- Fills the front wall of a dog house between the doorway and the corner, in courses stacked at 74 mm. The joint between courses is settled here, and the whole wall will use it.
- Distances are from the middle of the doorway. The board's outer end is flush with the house corner at 300 mm.
- The door surround has a rib up to 181 mm, and a flange that covers the wall's face up to 193 mm.
- Behind the board stand two uprights: one from 181 to 207 mm, one 18 mm wide, centred at 249 mm.
- Rain runs down the face. Moisture in the wood swings by 8 points.
- The house must be light.
- The shop can't supply profiled strip shorter than four times its width.
- 18,000 a year.

Rain and swelling decide the section. I use a shiplap in 10 mm cedar: the front half of each board hangs over a tongue on the one below, each 5 mm thick. The overlap is 5.5 mm.

Cedar moves about 0.25% a point, so 74 × 8 × 0.0025 = 1.5 mm. The face stops 1.5 short of the next course, and the tongue has the same room at its tip. Small 1.5 mm bevels on the face edges mark the joint.

The length is 117 mm. That leaves 2 mm to the surround's rib, and the flange hides 10 mm of the end. The profile is 79.5 wide, so strip under 318 mm can't be had. Several boards are therefore parted from one longer moulding on the router.

The model, in OpenSCAD:

```openscad
// Jamb board.

$fn = 96;

WIDTH = 600;
BOARD = 10;
COURSE = 74;
VEE = 1.5;
LAP = 7;  // stepped lap of the boards
SWELL = 1.5;  // their room to swell by 8 points of moisture
PLAY = 2;  // between panels, and round the frames in their openings
DOOR_LINING = 18;
DOORWAY_W = 326;
JAMB_BOARD_L = (WIDTH - DOORWAY_W) / 2 - DOOR_LINING - PLAY;

// Shiplap: the lip of a board sheds water over the tongue of the one below.
module lapped(cover, thick = BOARD) {
    top = cover - SWELL;
    mid = -thick / 2;
    polygon([
        [VEE, 0], [0, -VEE],
        [0, mid], [LAP, mid], [LAP, -thick],
        [top + LAP, -thick], [top + LAP, mid], [top, mid],
        [top, -VEE], [top - VEE, 0]
    ]);
}

// A length of planed or moulded stock along x, centred.
module strip(length) {
    rotate([90, 0, 90])
        linear_extrude(height = length, center = true)
            children();
}

strip(JAMB_BOARD_L) lapped(COURSE);
```
